One pin for two sockets of the same motor: seven go in the encoder socket and two in the power socket, 900,000 a year in all.

Heights are from the top of the plastic floor that the pin is pressed into. The plugs accept a round pin 1 mm thick. The encoder socket's rim is 3.9 mm up, and the pin must stay under it. Floors are 1.6 mm thick in one socket and 2.0 in the other, with 0.98 mm holes, and the nearest pins are 2.2 mm apart. In the encoder socket five of them have a thin wire soldered on below. In the power socket, earthed metal lies 4.4 mm below the floor's top.

It carries 0.1 A at 5 V. The pin must not move when the plug is pushed on or pulled off, and its contact must stay good for years in warm, damp machines.

At 900,000 a year, a plain round pin with one thicker place is headed cold from wire, with no chips. C260 brass forms well and solders; gold plating keeps a 5 V contact from tarnishing.

The pin is 1 mm across and stands 3.7 mm above the floor, 0.2 mm under the lower rim, with a tapered tip to find the plug.

A collar, 1.6 mm across and 0.4 mm thick, rests on the floor and takes the push of the plug. At 2.2 mm pitch it leaves 0.6 mm to the next collar. Against the pull, the shank is knurled where it sits in the floor.

The shank is 3.2 mm long. Below the 1.6 mm floor that leaves 1.6 mm for the wire's solder joint. Below the 2 mm floor it ends 1.2 mm above the earthed metal, so one length serves both sockets.

The model, in CadQuery:

```python
"""Signal contact."""

import cadquery as cq

SIGNAL_PIN = dict(d=1, collar=1.6, collar_t=0.4, shank=3.2, pin=3.7)


def contact_profile(pin):
    """(radius, z) from tail to tip. The collar stands on the floor at z = 0, and takes the plug's push."""
    r, collar = pin["d"] / 2, pin["collar"] / 2
    return [(0, -pin["shank"]), (r - 0.15, -pin["shank"]), (r, 0.3 - pin["shank"]), (r, 0), (collar, 0), (collar, pin["collar_t"]), (r, pin["collar_t"]),
            (r, pin["pin"] - r), (r / 2, pin["pin"]), (0, pin["pin"])]


# The knurl on the shank, which holds against the plug's pull, is left plain
contact = (
    cq.Workplane("XZ")
    .polyline(contact_profile(SIGNAL_PIN))
    .close()
    .revolve(360, (0, 0, 0), (0, 1, 0))
)

result = contact
```
